Needed: 400 lids a year for the round ears of a reception robot. A lid hides four screw heads, which lie on a 58 mm square at the bottom of a ring, and technicians must get at them without a tool. The ring's top face runs from 93 to 103 mm in diameter. Its bore is 54 mm, and the bore's far edge lies 21 mm below the top face, with free space behind it. The lid should come off with a pull of 15 to 30 N: less, and children will collect them; more, and nails break. It is white and seen from close by.

No tool and no visible fixing means a snap fit. Its force is what needs designing.

Three hooks reach down through the bore and catch behind its far edge. They spring from the lid's underside, so about 25 mm of each can bend. At 10 mm wide and 3.6 thick, in PA12, pushing one aside by its 0.8 mm catch takes roughly 10 N and strains it by 0.7 percent, which it survives many times. The catches have 45 degree ramps on the holding side. With friction, each lets go at about 19 N.

The lid is 98 across and rests on the ring's top face between 93 and 98, so the ring stays visible as a border. It rises 7 mm to its crown with a 2.5 mm skin, stiff enough that pressing on it doesn't rattle the hooks.

A plain rim, flat on the ring, would give a fingernail no hold, and the lid couldn't be pulled off without a tool. So the rim has a notch in its underside, in line with one hook: 15 mm wide, 1 high and 2 deep. The rim is 2 mm high, which leaves 1 mm above the nail; at 1.5 mm, only 0.5 would be left.

A nail in the notch levers the lid about its far edge, 98 mm away; the near hook lies 76 from that edge, the other two 36. When the near one lets go, the others are lifted half as far and hold with about half their 19 N. So the nail needs (19 x 76 + 2 x 9.5 x 36) / 98 = 22 N, which lies within the 15 to 30. Hooks 2.6 mm thick would let go at 7 N each, and the nail would need only 8 N: children would collect the lids. A straight pull has to free all three hooks at once, with some 57 N, but the smooth lid gives no hold for one.

Sintering makes dome and hooks in one piece without a tool. The outside is smoothed and painted white.

The model, in FreeCAD:

```python
"""Ear disc. Hides the screws; three long hooks snap behind the far edge of the ring's bore, and their ramps let go when a nail lifts the rim's notch with about 22 N.
z points out of the ear; the ring's top face, on which the disc rests, is at z = 18."""

import math

import FreeCAD as App
import Part
from FreeCAD import Vector

SHELL, SKIN = 3, 2.5  # depth of the bore's far edge below z = 0; thickness of the dome
BOND = 0.1
EAR_H = 18
DISC_D = 98
DISC_CROWN = 7
EAR_BORE = 54
BARB = 0.8
HOOK = 3.6
RIM = 2
NOTCH = (15, 1, 2)  # for a fingernail, in the rim's underside: width, height, depth


def block(x, y, z):
    """A box between pairs of coordinates."""
    (x0, x1), (y0, y1), (z0, z1) = sorted(x), sorted(y), sorted(z)
    return Part.makeBox(x1 - x0, y1 - y0, z1 - z0, Vector(x0, y0, z0))


def turned(profile):
    """A solid of revolution about Z from (r, z) corners."""
    points = [Vector(x, 0, z) for x, z in profile]
    face = Part.Face(Part.makePolygon(points + points[:1]))
    return face.revolve(Vector(0, 0, 0), Vector(0, 0, 1), 360)


def crown(apex, radius, z):
    """An arc in the XZ plane, level at its apex on the Z axis, out to (radius, z)."""
    drop = apex - z
    bend = (radius**2 + drop**2) / (2 * drop)
    middle = Vector(radius / 2, 0, apex - bend + math.sqrt(bend**2 - (radius / 2) ** 2))
    return Part.Arc(Vector(0, 0, apex), middle, Vector(radius, 0, z)).toShape()


r, hook, barb, top = DISC_D / 2, EAR_BORE / 2 - BOND, BOND + BARB, EAR_H + DISC_CROWN
profile = Part.Wire([
    crown(top, r, EAR_H + RIM),
    Part.LineSegment(Vector(r, 0, EAR_H + RIM), Vector(r, 0, EAR_H)).toShape(),
    Part.LineSegment(Vector(r, 0, EAR_H), Vector(r - 8, 0, EAR_H)).toShape(),
    crown(top - SKIN, r - 8, EAR_H),
    Part.LineSegment(Vector(0, 0, top - SKIN), Vector(0, 0, top)).toShape(),
])
disc = Part.Face(profile).revolve(Vector(0, 0, 0), Vector(0, 0, 1), 360)

hooks = turned([(hook - HOOK, top - 3), (hook - HOOK, -SHELL - 5), (hook - 0.6, -SHELL - 5), (hook + barb, -SHELL - barb - 0.5), (hook + barb, -SHELL - barb),
                (hook, -SHELL), (hook, top - 3)])
one_hook = hooks.common(block((-40, 0), (-5, 5), (-20, 40)))
disc = disc.fuse([one_hook.rotated(Vector(0, 0, 0), Vector(0, 0, 1), a) for a in (0, 120, 240)]).removeSplitter()

wide, high, deep = NOTCH
disc = disc.cut(block((-r - 1, deep - r), (-wide / 2, wide / 2), (EAR_H - 1, EAR_H + high)))  # in line with the first hook

result = disc
Part.show(result)
```
